- Seals a 7 mm cable where it leaves a motor housing, and stops a tug from reaching the wires inside.
- Datum: the joint face between two castings, and the motor axis.
- Cable: lies in the joint face, parallel to y at x = 23 mm.
- Seat: a half round in each casting, together 9 mm across. In the casting behind the joint, the rear shield, it runs from the inner wall, 43.25 mm from the axis, to the outside at about y = 45 mm. In the other, the frame, it is only 4 mm long, from the bore, 45 mm from the axis, to about y = 43 mm. Screws draw the castings together.
- Inside, the end windings reach 39.8 mm from the axis and stop 4 mm before the joint. Behind the joint there is 16 mm of free depth, and the wall leans inward slightly.
- Pull on the cable: 50 N.
- Lint and splashing water outside, a warm housing.
- 5,000 a year.

Sealing and holding are split between two features. A round neck, 9.6 mm across, is squeezed by the 9 mm seat: its wall goes from 1.3 to 1.0 mm, about a quarter, which presses it on cable and castings alike. It runs out to y = 46 mm, the full length of the seat.

A pull is taken by a flange behind the inner wall, 5 mm thick, 12 mm high and 30° of arc wide. It is far wider than the hole, and its back follows the wall's curve and lean, so it lies flat on the wall at both sides of the hole.

Towards the windings the rubber is cut back. At its full 5 mm the flange would end just where they stop, and the inner end of a full neck, 4.8 mm before the joint, would cut about 0.4 mm into their rounded edge. So all rubber on that side of the joint face stops 41 mm from the axis, which leaves 1.2 mm to the windings. The flange is 2.25 mm thick there, and its back still lies on the wall over the full height.

Silicone stays elastic on a warm housing. Moulding it on a cable with a silicone sheath bonds the two, so the tug passes from sheath to flange without a clamp. The cable must be bought with such a sheath, as silicone does not stick to PVC. The mould parts on the cable's axis, which lets the cable be laid in and lifted out. Whether it holds 50 N is to be tested.

The model, in CadQuery:

```python
"""Grommet. Moulded on the lead: a neck that the two castings clamp, and a flange that lies against the shield's wall."""

import cadquery as cq

REGISTER_L = 4
REGISTER_WALL = 1.75
FRAME_BORE = 90
FIN_PITCH = 11.5
REAR_L = 20
REAR_WALL = 3.3
LEAD_D, LEAD_X = 7, 2 * FIN_PITCH
GROMMET_D = 9.6
GROMMET_FROM = 32.5
GROMMET_TO = 46
GROMMET_ANGLE, GROMMET_ARC, GROMMET_T, GROMMET_H = 41, 30, 5, 8  # the flange behind the shield's wall takes a pull on the lead
GROMMET_CLEAR_R = 41  # before the joint face the rubber stops so far from the motor's axis, clear of the end windings
REAR_INSIDE = FRAME_BORE - 2 * REGISTER_WALL
REAR_FLOOR = REAR_L - REAR_WALL


def along_lead(d, start, end):
    """A cylinder on the lead's axis, which runs along y in the joint face."""
    return cq.Workplane("XZ", origin=(LEAD_X, start, 0)).circle(d / 2).extrude(start - end)


wall, low = REAR_INSIDE / 2, -REGISTER_L
lean = 0.8 * (GROMMET_H - low) / (REAR_FLOOR - low)
profile = (
    cq.Sketch()
    .polygon([
        (wall - GROMMET_T, low),
        (wall, low),
        (wall - lean, GROMMET_H),
        (wall - GROMMET_T, GROMMET_H),
        (wall - GROMMET_T, low),
    ])
    .vertices()
    .fillet(0.5)
)
grommet = (
    cq.Workplane("XZ")
    .placeSketch(profile)
    .revolve(GROMMET_ARC, (0, 0, 0), (0, 1, 0))
    .rotate((0, 0, 0), (0, 0, 1), GROMMET_ANGLE)
    .union(along_lead(GROMMET_D, GROMMET_FROM, GROMMET_TO))
    .cut(along_lead(LEAD_D, 0, GROMMET_TO))
    .cut(cq.Workplane("XY").circle(GROMMET_CLEAR_R).extrude(-GROMMET_D))
)

result = grommet
```
